Each hinge in our prosthetic fingers is a headed barrel pushed in from one side. What is missing is the piece that closes the other side. There are 800 hinges a year, in two widths, and one piece should serve both.

In both, the barrel is 3.46 mm thick and ends flush with the fork's outer face, a flat of 5 mm radius. Its end has an M2 x 0.4 thread, 6 mm deep. In the narrower hinge a loose-fitting 2 mm cross pin lies parallel to the barrel, 5.8 mm from its axis, with its end 0.4 mm below the flat; this piece should also keep that pin from walking out.

The barrel carries the finger's load, so only small forces along the axis arrive here. It must not loosen over 200,000 bends, yet a technician has to be able to remove it. It is touched and gets wet. Up to 1.5 mm may stand proud.

This is a turned screw of titanium grade 5, the choice for strength at M2 and against sweat, anodised for wear.

The head is 10 mm across. Its flat side reaches 5 mm from the axis, and the cross pin begins at 4.8 mm, so it overlaps the pin by 0.2 mm and shuts it in. The outer edge is rounded by 0.6 mm, and at 1.1 mm the head stays inside the height allowed. It is smooth, with no slot to catch threads or skin. A rubber-faced driver turns it, and removable thread lock keeps it from loosening.

The stud is 5.2 mm long and ends 0.8 mm short of the thread's bottom, so the head always seats first. Its first 2 mm are relieved to 1.5 mm, which lets the thread run out before the head. The remaining 3.2 mm end in a 0.3 mm lead-in, so 2.9 mm engage fully, 1.45 times the diameter, enough for the small axial force.

The part in CadQuery (millimetres):

```python
"""Pivot screw."""

import cadquery as cq

LEAD_IN = 0.3  # on turned stems
PIVOT_THREAD = 2
STUD_LENGTH = 5.2
RELIEF_D = 1.5
RELIEF_W = 2
CAP_D, CAP_T, CAP_EDGE = 10, 1.1, 0.6

result = (
    cq.Workplane("XY")
    .circle(CAP_D / 2)
    .extrude(-CAP_T)
    .faces("<Z")
    .edges()
    .fillet(CAP_EDGE)
    .faces(">Z")
    .workplane()
    .circle(RELIEF_D / 2)
    .extrude(RELIEF_W)
    .faces(">Z")
    .workplane()
    .circle(PIVOT_THREAD / 2)
    .extrude(STUD_LENGTH - RELIEF_W)
    .faces(">Z")
    .edges()
    .chamfer(LEAD_IN)
)
```
